- Ring of windows round a robot's camera head, between a bowl below and a lid above. Datum: the bowl's rim, on the head's axis; 0° is ahead.
- Bowl: 186 mm outside and 174 mm inside; the outside is straight for 48 mm down, then draws in slightly. A key astern, 8 mm wide and 3 mm high, on the inner 3 mm of the rim, sets the heading.
- Lid: rests 59 mm up, overhangs to 212 mm, and plugs 10 mm into a 182 mm bore with a radial O-ring.
- Six cameras, 72° view, 16 mm up, every 60° from 30°; lens fronts 85 mm from the axis. Windows: 22 x 2 mm discs.
- Twelve 10 mm lamps, 42 mm up, every 30° from 15°.
- Two more windows in the bowl, ahead and astern, 25 mm down, in 36 mm dimples that must stay open.
- Rain, sun, IP65. 30 a year.

Eighteen openings facing all ways would need a mould with many slides, which thirty a year can't pay for. I print the band in ASA and seal it with paint, because printed walls alone may seep.

A skirt laps 67 mm down over the bowl, with 0.2 mm for adhesive along the straight part, so water runs past the joint. It is cut away ahead and astern round the lower windows, and more shallowly at the sides. Above the lower windows it covers the joint by only 1 mm, so there the adhesive on the rim itself must keep jets out, and its bead must run unbroken all round. A slot with 0.15 mm of play takes the key.

Each window sits at the bottom of a dimple that flares to 36 mm. The bore behind it is 16 mm: the window lies 9.6 mm ahead of the lens, where a 72° view is 14 mm wide if it starts at the lens's front. In truth it starts at the entrance pupil, further back: each millimetre of that depth adds 1.5 mm, and the pupil's own width comes on top. A pupil 2 mm wide fills the bore even at no depth; any deeper, the bore darkens the picture's edge, and beyond 1.4 mm it takes more than half the light there. So the pupil's depth and width must be had from the lens's data before the band is printed. For a pupil 2 mm wide, a bore of 19 mm serves down to 2 mm and leaves the window a seat 1.5 mm wide; a deeper or wider pupil needs a larger window. The lamps have long dimples of their own.

The top opens to the lid's 182 mm bore, with a lead-in that spares the O-ring. It is printed rim down.

CAD program (CadQuery, mm):

```python
"""Head band. The band with the six windows and the night lamps; its scalloped skirt laps over the bowl.

The origin is on the head's axis at the bowl's foot, 165 below the bowl's rim; ahead is -x.
"""

import math
import cadquery as cq

GLUE_GAP = 0.2
HEAD_Z = 1211
HEAD_H = 229
HEAD_BAND = 4
BOWL_H = 165
BAND_Z = 98
HEAD_SIDE = [(61, 0), (81, 28), (93, 105), (98, HEAD_H)]  # radius, height
EYE_Z, GLOW_Z = 181, 207
EYES, GLOWS = range(30, 360, 60), range(15, 360, 30)
LID_Z = 1435
HEAD_BORE_R = 87
BAND_BORE_R = 91
BAND_KEY = (8, 3)
BAND_TOP = LID_Z - HEAD_Z
GLOW_D = 10


def revolved(profile):
    """A body of revolution about z, from its half section (radius, height)."""
    return cq.Workplane("XZ").polyline(profile).close().revolve(360, (0, 0), (0, 1))


def brick(x, y, z):
    """A box between two values of x, of y and of z."""
    return cq.Workplane("XY").box(x[1] - x[0], y[1] - y[0], z[1] - z[0], centered=False).translate((x[0], y[0], z[0]))


def radial(angle, radius, z):
    """A place round the head's axis that looks outward; angle 0 is straight ahead."""
    c, s = math.cos(math.radians(angle)), math.sin(math.radians(angle))
    return cq.Location(cq.Plane(origin=(-radius * c, -radius * s, z), xDir=(s, -c, 0), normal=(-c, -s, 0)))


def head_radius(z):
    (r0, z0), (r1, z1) = HEAD_SIDE[2:]
    return r0 + (r1 - r0) * (z - z0) / (z1 - z0)


def eye_places():
    """Seats of the six windows in the band."""
    return [radial(a, head_radius(EYE_Z) - 1.5, EYE_Z) for a in EYES]


def glow_places():
    return [radial(a, head_radius(GLOW_Z) - 0.5, GLOW_Z) for a in GLOWS]


def band_key(play):
    """Astern on the bowl's rim"""
    return brick((HEAD_BORE_R - 2 * play, HEAD_BORE_R + 3 + play), (-BAND_KEY[0] / 2 - play, BAND_KEY[0] / 2 + play), (BOWL_H - 1, BOWL_H + BAND_KEY[1] + 2 * play))


inside, lap, seat = HEAD_BORE_R, HEAD_SIDE[2][0] + GLUE_GAP, BOWL_H + GLUE_GAP
band = revolved([(lap, BAND_Z), (head_radius(BAND_Z) + HEAD_BAND - 2, BAND_Z), (head_radius(BAND_Z + 6) + HEAD_BAND, BAND_Z + 6), (head_radius(BAND_TOP) + HEAD_BAND, BAND_TOP),
                 (BAND_BORE_R + 0.8, BAND_TOP), (BAND_BORE_R, BAND_TOP - 1.8), (BAND_BORE_R, GLOW_Z - 8), (inside, GLOW_Z - 14), (inside, seat), (lap, seat)])

# the scallops of the skirt
band = band.cut(
    cq.Workplane("YZ")
    .polyline([(-52, 90), (52, 90), (22, BOWL_H - 1), (-22, BOWL_H - 1)]).close()
    .extrude(120, both=True)
    .edges("|X and >Z").fillet(10)
)
band = band.cut(
    cq.Workplane("XZ")
    .polyline([(-52, 90), (52, 90), (40, 111), (-40, 111)]).close()
    .extrude(120, both=True)
)

# each window lies at the bottom of a wide dimple
eye = revolved([(0, -12), (8, -12), (8, 0), (11.2, 0), (11.2, 2), (18, 4.6), (19, 8), (0, 8)])
for place in eye_places():
    band = band.cut(cq.Workplane(obj=eye.val().moved(place)))

# each night lamp lies in a long dimple
dimple = cq.Workplane("XY").circle(6.2).workplane(offset=7).ellipse(15, 6.6).loft()
glow = dimple.union(cq.Workplane("XY", origin=(0, 0, -14)).circle((GLOW_D + 0.2) / 2).extrude(15))
for place in glow_places():
    band = band.cut(cq.Workplane(obj=glow.val().moved(place)))

result = band.cut(band_key(0.15))
```
